The output terminals of a fuse block each have an M4 screw that moves a steel cage to clamp the wire. Undoing the screw must drive the cage open, so the screw may turn but not rise. This part holds it down. Depths run back from the block's front face.

- Close a pocket in the block, which is PA6-GF30. The pocket is 10.5 x 8.6 mm at the face and narrows by 0.6 degrees a side. One of its 10.5 mm walls has a slot 6.7 mm wide, open at the face, for the terminal's copper strap.
- Hold a pan head, 8 mm across and 3.1 mm high, with its crown at 8.2 mm in the middle of the pocket.
- Let a screwdriver with a 6 mm shank reach the screw.
- Stay in place for good; the screw is never taken out.
- Keep fingers off the screw, which is live at up to 600 V.
- Leave the 3 mm in front of the face free for a cover.

Each block has three, so 60,000 are needed a year.

A permanent hold with no extra piece points to welding, so the cap is moulded in the block's own PA6-GF30, in its flame-retardant grade, and welded in by ultrasound. A band round its front end, 1.5 mm high, is 0.5 mm larger than the pocket in both directions. This band melts as the cap is pressed home, except across the strap's slot, so the weld runs along 31.5 of the 38.2 mm round the pocket; the rest fits the pocket's taper and guides it.

The band overlaps the pocket's wall by 0.5 / 2 = 0.25 mm a side, since a shear joint on so small a part needs 0.2 to 0.3 mm. A band only 0.25 mm larger than the pocket would be too slight for a sure weld: its 0.125 mm a side falls 0.075 mm short of the least.

The cap is 8.4 mm deep, so it ends at the rounded crown of the screw head and the screw can't back out. The cage then has to travel instead.

One hole serves the driver and holds the screw. It is 6.3 mm at the face, enough for the 6 mm shank, and about 6.1 mm at the back. There it covers the 8 mm head by (8 - 6.1) / 2 = 0.95 mm all round. A finger can't enter it, and the head lies 8 mm down.

The front is flush with the block, which leaves the cover's room free. The shape pulls straight from its mould.

The model, in build123d:

```python
"""Terminal cap. Z points forward, out of the block; the block's front face is at Z = 44.3 and the pocket's middle at X = 0, Y = -85.2."""

from build123d import *

DRAFT = 0.6
CUT = Mode.SUBTRACT
CAGE_T = 1.21
CAGE_W = 7.2
PLUG_Z, DRIVER_D = 37.8, 6.3
CONTACT_T = 1.9
HOLDER_Z = (6, 44.3)
OUTPUT_Y = -85.2
TOWER_POCKET_W, TOWER_POCKET_Y = CAGE_W + 2 * CAGE_T + 0.9, (OUTPUT_Y - 4.3, OUTPUT_Y + 4.3)
SHEAR, SHEAR_H = 0.5, 1.5  # oversize and height of the band that melts as a terminal cap is welded in


def drafted(sketch, z, mode=Mode.ADD, taper=DRAFT):
    """Extrudes an outline from z[0] to z[1]; it narrows on the way."""
    with BuildPart() as prism:
        extrude(sketch, abs(z[1] - z[0]), dir=(0, 0, 1), taper=taper)
    add(Pos(0, 0, z[0]) * (prism.part if z[1] > z[0] else prism.part.mirror(Plane.XY)), mode=mode)


def pad(width, y, z, xs=(0,), ends=(1,), mode=Mode.ADD, taper=DRAFT, r=0):
    """Drafted pads or pockets from y[0] to y[1], one at each of xs, at one end or both; r rounds their corners."""
    with BuildSketch() as outline:
        with Locations([(x, end * sum(y) / 2) for x in xs for end in ends]):
            Rectangle(width, abs(y[1] - y[0]))
        if r:
            fillet(outline.vertices(), r)
    drafted(outline.sketch, z, mode, taper)


def post(d, spots, z, mode=Mode.ADD):
    """Drafted round posts or holes."""
    with BuildSketch() as outline:
        with Locations(list(spots)):
            Circle(d / 2)
    drafted(outline.sketch, z, mode)


z = (HOLDER_Z[1], PLUG_Z - CONTACT_T)
with BuildPart() as cap:
    pad(TOWER_POCKET_W, TOWER_POCKET_Y, z)
    pad(TOWER_POCKET_W + SHEAR, (TOWER_POCKET_Y[0] - SHEAR / 2, TOWER_POCKET_Y[1] + SHEAR / 2), (z[0], z[0] - SHEAR_H))
    post(DRIVER_D, [(0, OUTPUT_Y)], z, CUT)

result = cap.part
```
